Each end of a slide's sealing strip has to be held down flat on the body. The strip is spring steel, 29 mm wide and 0.15 mm thick, and no tension is put on it.

Taking the line through the two fixing threads as datum:
- The threads are M3, 10.3 mm to either side of the strip's centre line. The strip has matching 3.4 mm holes.
- The strip ends 4.25 mm beyond the line.
- A raised flange stands 7.5 mm beyond the line at one end of the slide.
- Towards the middle, the carriage's cover may come within 5.2 mm of the line at the other end. Over the strip it has a tunnel, 31 mm wide, with its roof 4.2 mm above the body. In the tunnel a rod that holds the strip down, only 0.65 mm above the body, may come within 7.5 mm of the line.
- Pan heads of 5.6 mm diameter will bear on the piece.

Dust and swarf reach it. Strips are renewed in service, so it comes off and goes back on. Quantity: 800 a year.

The job is to spread two screw heads over the whole width of a thin strip, so that it cannot curl up between or beside them. A flat bar does that: 29 mm long, the full width of the strip, and 1 mm thick. Stainless 304 needs no coating that swarf could wear off.

It is 8.5 mm wide, centred on the screws. One edge then lies flush with the strip's end. The other keeps about 1 mm from the carriage's cover at its furthest, and 3.25 mm from the hold-down rod. The rod's gap is the one that matters: the cover's tunnel would pass over the clamp, but the rod is too low to. The raised flange is 3.25 mm away.

Two 3.4 mm holes, 20.6 mm apart, match those of the strip. At least 2.5 mm of metal remains round each, and the 5.6 mm heads lie wholly on the bar. The corners have a 0.8 mm radius, to spare the fitter's fingers. Laser cutting gives the outline and both holes in one step, and both ends take the same piece.

CAD program (FreeCAD, mm):

```python
"""E strip clamp."""

import FreeCAD as App
import Part
from FreeCAD import Vector

CLEARANCE = {2.5: 2.9, 3: 3.4, 4: 4.5, 5: 5.5}


def pair(half, middle=0):
    return (middle - half, middle + half)


E_CLAMP = (8.5, 29, 1)
E_CLAMP_Y = pair(10.3)


length, width, thickness = E_CLAMP
clamp = Part.makeBox(length, width, thickness, Vector(-length / 2, -width / 2, 0))
upright = [e for e in clamp.Edges if e.BoundBox.ZLength > thickness / 2]
clamp = clamp.makeFillet(0.8, upright)
for y in E_CLAMP_Y:
    clamp = clamp.cut(Part.makeCylinder(CLEARANCE[3] / 2, thickness, Vector(0, y, 0)))

result = clamp
Part.show(result)
```
